- Paces a clockwork toy by rocking an anchor. It must also turn backward without locking, because children push the toy's legs back.
- Datum: wheel axis, z = 0 on top of the plate below.
- Bearings: 1.3 mm holes in that plate, 0.95 mm thick, and in a boss whose face is at z = 3.8 and whose hole runs through to z = 5.3.
- Driven by a 24-tooth gear of module 0.3, its profile shifted inward by 0.2 module, at 4.8 mm, z 2.4 to 3.7, which must turn it three times per turn.
- Anchor pivot at 4.2 mm. Its two pallets have noses of 0.25 mm radius, centred 2.9 mm from the wheel's axis in mid-swing and 90° apart round it, z 0.25 to 2.05.
- Torque at most 0.32 N mm; about 16 to 25 turns a second.
- Greased once at assembly.
- Yearly need: 200,000.

I let the pallets, 90° apart, span a tooth and a half, so that one is lifted while the other drops. That makes the pitch 60° and gives six teeth.

A normal escape tooth has a steep locking face. Turned backward, it would jam and put the child's push on the gear teeth. I make a plain star with symmetric flanks, with radii of 3.0 mm at the tips and 1.9 mm at the roots, which lifts the pallets either way. The tips keep a small flat, so that they are not knife edges.

The 3:1 step needs an 8-leaf pinion. At so few teeth the roots would be weak, so the profile is shifted outward by 0.2 module.

Star, pinion and journals are one acetal moulding, as 0.32 N mm needs no metal. Journals are 1.2 mm. A 2.6 mm disc at the foot carries the wheel on the plate, with 0.1 mm of end play at each end. The gate is on the end of the upper journal, clear of every running face.

The model, in OpenSCAD:

```openscad
// Escape wheel. A star whose flanks lift the pallets either way, so a leg that is pushed backward gives and winds the spring. The top of the plate below, z = 0 in the brief, lies at z = 29.3 here.

$fn = 96;
eps = 0.01;

END_PLAY = 0.1;
LEAD_IN = 0.3;
PLATE_Z = 28.35;
PLATE_T = 0.95;
LID_Z = 34.6;
FINE_MODULE = 0.3;
BACKLASH = 0.06;
LEAF_SHIFT = 0.2;
LEAF_TEETH = 8;
ESCAPE_TEETH = 6;
ESCAPE_R = [1.9, 3];
ESCAPE_LAND = 0.07;  // the land on a tooth's tip is this share of the pitch
BOB_Z = [29.55, 31.35];
JOURNAL_D = 1.2;
THRUST_D = 2.6;
FOOT_Z = PLATE_Z + PLATE_T + END_PLAY;
DISC_Z = [30.4, 31.2];
GOVERNOR_Z = [31.7, 33];  // the driving gear; this wheel's upper shoulder is level with its top

function polar(radius, angle) = radius * [cos(angle), sin(angle)];

// Points of the arc from a through b to c.
function arc(a, b, c, steps = 12) =
    let (
        u = b - a,
        v = c - a,
        d = 2 * (u.x * v.y - u.y * v.x),
        centre = a + [v.y * (u * u) - u.y * (v * v), u.x * (v * v) - v.x * (u * u)] / d,
        from = atan2(a.y - centre.y, a.x - centre.x),
        to = atan2(c.y - centre.y, c.x - centre.x)
    )
    [for (i = [0 : steps]) centre + polar(norm(a - centre), from + (to - from) * i / steps)];

// Involute teeth of 20 degrees, one of them on +x; shift moves the profile out, in modules.
module teeth_of(teeth, mod, shift = 0) {
    pitch = mod * teeth / 2;
    base = pitch * cos(20);
    root = pitch + (shift - 1.35) * mod;
    tip = pitch + (0.9 + max(shift, shift / 2)) * mod;
    function involute(r) = let (a = acos(min(base / r, 1))) tan(a) * 180 / PI - a;
    thickness = mod * (PI / 2 + 2 * shift * tan(20)) - BACKLASH;
    function half(r) = thickness / (2 * pitch) * 180 / PI + involute(pitch) - involute(r);
    start = max(base, root - 0.05);
    flank = [for (r = [start, (start + tip) / 2, tip]) polar(r, half(r))];
    side = concat([polar(root / 2, half(start))], arc(flank[0], flank[1], flank[2]));

    circle(root);
    for (k = [0 : teeth - 1])
        rotate(k * 360 / teeth)
            polygon(concat(side, [for (i = [len(side) - 1 : -1 : 0]) [side[i].x, -side[i].y]]));
}

// Shoulder and moulded journals that run in the plate below and in the boss above.
module spindle(shoulder_d, shoulder_z) {
    r = JOURNAL_D / 2;
    foot = PLATE_Z + END_PLAY;
    point = LEAD_IN / 2;
    top_z = LID_Z - END_PLAY;
    rotate_extrude()
        polygon([
            [0, foot], [r - point, foot], [r, foot + point], [r, FOOT_Z],
            [shoulder_d / 2, FOOT_Z], [shoulder_d / 2, shoulder_z],
            [r, shoulder_z], [r, top_z - point], [r - point, top_z], [0, top_z]
        ]);
}

module star() {
    step = 360 / ESCAPE_TEETH;
    polygon([
        for (k = [0 : ESCAPE_TEETH - 1])
            for (p = [[1, -ESCAPE_LAND / 2], [1, ESCAPE_LAND / 2], [0, 0.5]])
                polar(ESCAPE_R[p[0]], step * (k + p[1]))
    ]);
}

union() {
    spindle(JOURNAL_D + 0.2, GOVERNOR_Z[1]);
    translate([0, 0, FOOT_Z])
        cylinder(d = THRUST_D, h = DISC_Z[0] - FOOT_Z);
    translate([0, 0, BOB_Z[0]])
        linear_extrude(BOB_Z[1] - BOB_Z[0])
            star();
    translate([0, 0, BOB_Z[1] - eps])
        linear_extrude(GOVERNOR_Z[1] - BOB_Z[1] + eps)
            teeth_of(LEAF_TEETH, FINE_MODULE, LEAF_SHIFT);
}
```
